- Links the ball nut of an electric actuator to its hollow rod, inside a 23 mm bore.
- Datum: the rod's rear face, z = 0, with z running toward the nut.
- Rod: 16 mm outside, tapped M14 x 1 for 9.5 mm.
- Nut: its shoulder at z 20, with an M14 x 1 nose 8 mm long pointing forward. It must seat on this piece, metal to metal.
- An 8 mm screw runs through the middle.
- It carries a ring magnet, 22 x 18 x 4 mm, and behind that a plastic anti-turn ring 9.7 mm long, whose 18.2 mm hole has two flats 16.7 mm apart.
- Its front face strikes a soft stop, 16.8 to 21.2 mm across.
- Thrust 74 N, torque 0.14 N m.
- The screw displaces 25 cm³/s inside the rod, and the nut all but closes it.
- 3,000 a year.

Everything sits on one axis, so the piece is turned from 6061 bar, which is light and ample: behind the front thread the section is 12.5 mm over a 9 mm bore, 59 mm², and 74 N gives 1.3 MPa.

From the front come an M14 x 1 nose 8 mm long, a collar 22 x 6 mm that meets the stop and backs the magnet, and a 17.9 mm seat 14 mm long. The magnet takes 4 mm of the seat. The other 10 mm have two milled flats, 16.4 mm apart, that key the anti-turn ring. That ring is 0.3 mm shorter than its place, so the nut clamps on the piston and not on plastic.

The rear thread is 9.5 mm deep for the 8 mm nose. At the flats it leaves a 1.2 mm wall, the thinnest here. The 9 mm bore clears the screw by 0.5 mm all round.

A 2.5 mm hole through one side of the collar lets the rod breathe, at about 5 m/s.

The model, in FreeCAD:

```python
"""Piston."""

import FreeCAD as App
import Part
from FreeCAD import Vector

EDGE = 0.3
RUN_OUT = 2  # pitches drilled beyond a thread


def shaft(d, z0, z1, c0=0, c1=0):
    """One diameter of a turned outline, chamfered by c0 and c1 at its ends."""
    return [(d - 2 * c0, z0)] * bool(c0) + [(d, z0 + c0), (d, z1 - c1)] + [(d - 2 * c1, z1)] * bool(c1)


def bore(d, z0, z1, c0=0, c1=0):
    """One diameter of a bored outline, with lead-ins c0 and c1."""
    return [(2 * d - size, z) for size, z in shaft(d, z0, z1, c0, c1)]


ROD_THREAD, ROD_PITCH, NOSE_L, ROD_TAP = 14, 1, 8, 9.5  # six turns hold more than the tube's wall
RELIEF_D, RELIEF_W = 12.5, 2
PISTON_D, PISTON_COLLAR, PISTON_L, PISTON_SEAT, PISTON_FLATS, PISTON_BORE = 22, 6, 20, 17.9, 16.4, 9
PISTON_VENT_D = 2.5  # lets the hollow rod breathe past the ball nut
RING_MAGNET_L = 4
PISTON_FLATS_L = PISTON_L - PISTON_COLLAR - RING_MAGNET_L
PISTON_OUTSIDE = (shaft(ROD_THREAD, -NOSE_L, -RELIEF_W, 0.7) + shaft(RELIEF_D, -RELIEF_W, 0)
                  + shaft(PISTON_D, 0, PISTON_COLLAR, EDGE, EDGE) + shaft(PISTON_SEAT, PISTON_COLLAR, PISTON_L, 0, EDGE))
PISTON_POCKET = ROD_TAP + RUN_OUT * ROD_PITCH
PISTON_INSIDE = (bore(PISTON_BORE, -NOSE_L, PISTON_L - PISTON_POCKET) + bore(ROD_THREAD - ROD_PITCH, PISTON_L - PISTON_POCKET, PISTON_L - ROD_TAP)
                 + bore(ROD_THREAD, PISTON_L - ROD_TAP, PISTON_L))


def section(outside, inside):
    """Half section of a turned piece: its outside and its inside."""
    points = [Vector(d / 2, 0, z) for d, z in outside + inside[::-1]]
    return Part.Face(Part.makePolygon(points + points[:1]))


piston = section(PISTON_OUTSIDE, PISTON_INSIDE).revolve(Vector(0, 0, 0), Vector(0, 0, 1), 360)

# flats that key the rotation stopper
flat_w = (PISTON_D - PISTON_FLATS) / 2
flats = [Part.makeBox(flat_w, PISTON_D, PISTON_FLATS_L, Vector(x, -PISTON_D / 2, PISTON_L - PISTON_FLATS_L))
         for x in (-PISTON_D / 2, PISTON_FLATS / 2)]
vent = Part.makeCylinder(PISTON_VENT_D / 2, PISTON_D, Vector(0, 0, PISTON_COLLAR / 2), Vector(0, 1, 0))

result = piston.cut(flats + [vent])
Part.show(result)
```
